Bushings on an outdoor gas tank are each held by an aluminium clamp ring and three M10 x 25 bolts. We need the threaded seat for one bolt.

- It stands on the outside of a 3 mm stainless wall that must stay gas tight.
- The ring's underside must come to rest 18.8 mm from the wall; a rubber pad beneath it is then squeezed correctly.
- The ring's bolt hole is 13 mm, so the ring can shift 1.5 mm any way before tightening.
- Ring, washer and lock washer take up 12.2 mm of the bolt.
- The ring's skirt comes within 15 mm of the bolt's axis.
- Pull on the bolt: 2 kN from the pad, about 2.7 kN with a 250 N side load on the terminal.
- Weather, salt; 18,000 a year.

A turned boss, welded to the wall, gives thread and stop in one piece and leaves the wall unpierced. Stainless 304 suits both wall and weather, and the lathe can drill, tap and part it from bar.

Its length is the stop: 18.8 mm, so the ring lands metal to metal and the pad can't be overtightened. The M10 thread goes right through, as the wall closes the hole. The bolt enters 12.8 mm and keeps 6 mm of room at its end.

The diameter is 20 mm. With the ring shifted by 1.5 mm, its hole reaches 8 mm from the boss's axis, so 1.2 mm of seat remains inside the rim's chamfer at the narrowest place. A 16 mm boss would leave none. The 20 mm boss stays 5 mm clear of the ring's skirt. The section round the thread is 236 mm², so 2.7 kN is only 11 MPa. The outer rim has a 0.8 mm chamfer.

The model, in build123d:

```python
"""Ring boss."""

from build123d import *

SQUEEZED = 0.8  # what is left of a flat rubber's thickness
BOSS_D = 20
COLLAR_T = 14
COLLAR_PAD_T = 6
RING_SEAT = COLLAR_T + SQUEEZED * COLLAR_PAD_T


def outline(*points, plane=Plane.XY):
    with BuildSketch(plane) as sketch:
        with BuildLine():
            Polyline(*points, close=True)
        make_face()
    return sketch.sketch


def half_section(*points):
    """Radius and height, to be revolved about z."""
    return outline(*points, plane=Plane.XZ)


def stepped(start, *steps, bore=0):
    """Half section of a turned piece: from start, each step is a diameter and where it ends."""
    points, z = [(bore / 2, start)], start
    for d, end in steps:
        points += [(d / 2, z), (d / 2, end)]
        z = end
    return half_section(*points, (bore / 2, z))


def rims(piece, *spots):
    """The round edges, each given by its diameter and height."""
    return piece.edges().filter_by(GeomType.CIRCLE).filter_by(lambda e: any(abs(2 * e.radius - d) + abs(e.arc_center.Z - z) < 1e-3 for d, z in spots))


thread_d = 10
d = BOSS_D
length = RING_SEAT

with BuildPart() as boss:
    revolve(stepped(0, (d, length), bore=thread_d), Axis.Z)
    chamfer(rims(boss, (d, length)), 0.8)

result = boss.part
```
